Needed: 6,000 a year, two for each wood chipper. The knife is carried by a disc turning at 3,600 rpm and shears branches up to 75 mm thick against a fixed anvil.

Datum: the inner end of the cutting edge, 94 mm from the disc's axis. Distances run outward along the edge, and back from it.
- It sits in a pocket 3 mm deep. The outer wall is 112 mm out, the back wall 40 mm behind the edge, and the corners have a 5.5 mm radius.
- The pocket's floor starts 11 mm behind the edge; ahead of that is the open chip slot.
- M8 screw holes in the disc lie 24 and 88 mm out, both 24 mm back.
- The edge must stand 4.5 mm above the disc's face. The anvil passes 1 mm away, so nothing may stand higher.
- Cutting force 4,000 N, directed back from the edge.
- It must be removable for sharpening.

Tool steel O1 at 56 HRC holds an edge and can be reground. The blank is cut and drilled soft, then hardened, and its faces are ground. The bevel comes last.

The thickness is the pocket plus the chip: 3 + 4.5 = 7.5 mm. The outline, 112 x 40 mm, bears on two walls of the pocket. The back wall takes the cut. The outer wall takes the pull of rotation, 0.22 kg x 0.15 m x 377² = 4.7 kN, so the screws carry neither in shear. The rear corners are rounded to 6.5 mm to clear the pocket's 5.5 mm.

The bevel is 38 degrees, on the side toward the disc, which puts the edge on the outer face. It runs back 9.6 mm and so ends over the chip slot, before the pocket's floor begins; below about 34 degrees it would eat into the seat.

Two countersinks sink the M8 heads flush, out of the anvil's way.

The part in CadQuery (millimetres):

```python
"""Knife. With the chipper's infeed cone off, its screws are turned and the knife is drawn out through the opening where branches enter.

x runs outward along the cutting edge and y back from it; z = 0 is the pocket's floor, so the datum is at (0, 0, 7.5).
"""

import math
import cadquery as cq

CLEAR = {4: 4.5, 6: 6.6, 8: 9, 12: 13}  # clearance holes
KNIFE_L = 112
KNIFE_W = 40
KNIFE_T = 7.5
KNIFE_CORNER = 6.5
KNIFE_BEVEL = 38
KNIFE_HOLES = [(x, 24) for x in (24, KNIFE_L - 24)]
CSK = {6: 13.44, 8: 17.92}  # heads of ISO 10642


def tan(angle): return math.tan(math.radians(angle))


result = (
    cq.Workplane("YZ")
    .polyline([
        (0, KNIFE_T),
        (KNIFE_T / tan(KNIFE_BEVEL), 0),
        (KNIFE_W, 0),
        (KNIFE_W, KNIFE_T),
    ])
    .close()
    .extrude(KNIFE_L)
    .edges("|Z")
    .fillet(KNIFE_CORNER)
    .faces(">Z")
    .workplane(origin=(0, 0, 0))
    .pushPoints(KNIFE_HOLES)
    .cskHole(CLEAR[8], CSK[8], 90)
)
```
